At each arm tip of a drone, a motor mount wraps the end of a thin rectangular tube and is screwed to it from both sides. This part stands inside the tube, between the two screws of a pair.

- Tube: 72.6 mm wide inside, varying a little from piece to piece, with 1.2 mm walls and a 5.5 mm hole in each wall on the part's axis.
- An M5 × 12 button-head screw comes from each side, through 3 mm of mount and play and then the tube wall.
- The screws must be able to draw tight without denting the tube.
- Load: 200 N across the axis, half at each end, with vibration.
- Motor leads pass 13.5 mm below the axis.
- It goes in through the tube's open end and can't be held while the screws turn.
- 320 a year.

Tightened on an empty tube, the screws would pull its 1.2 mm walls inward. A solid post between the walls takes that squeeze instead. It is 6061-T6 bar, turned to 12 mm and faced to a push fit in the measured tube, nominally 72.6 mm.

The diameter comes from the end faces. Past the 0.5 mm chamfer and the 5.5 mm hole, 12 mm leaves 71 mm² against the wall; 10 mm would leave only 40. The leads still pass 7.5 mm below.

Each end is tapped M5, 12 mm deep. The screws reach 7.8 mm in, so they never bottom. Epoxy holds the round post against turning, which saves a flat or a key.

CAD program (OpenSCAD, mm):

```openscad
// Mount post.

$fn = 96;

BEAM_W = 75;
TUBE_WALL = 1.2;
POST_THREAD = 12;
MOUNT_POST_D = 12;
MOUNT_POST_L = BEAM_W - 2 * TUBE_WALL;  // faced to a push fit in the measured tube
LEAD_IN = 0.5;
THREAD_D = 5;
PITCH = 0.8;
eps = 0.01;

function drilled_depth(thread) = thread + 3 * PITCH;

// What a blind tapped hole takes away, from z = 0 down.
module blind_thread(d, thread) {
    core = (d - PITCH) / 2;
    deep = drilled_depth(thread);
    rotate_extrude()
        polygon([
            [0, eps], [0, -deep], [core, -deep],
            [core, -thread], [d / 2, -thread], [d / 2, eps]
        ]);
}

module post(d, length) {
    r = d / 2;
    h = length / 2;
    rotate_extrude()
        polygon([
            [0, -h], [r - LEAD_IN, -h], [r, -h + LEAD_IN],
            [r, h - LEAD_IN], [r - LEAD_IN, h], [0, h]
        ]);
}

difference() {
    post(MOUNT_POST_D, MOUNT_POST_L);
    for (a = [0, 180])
        rotate([a, 0, 0])
            translate([0, 0, MOUNT_POST_L / 2])
                blind_thread(THREAD_D, POST_THREAD);
}
```
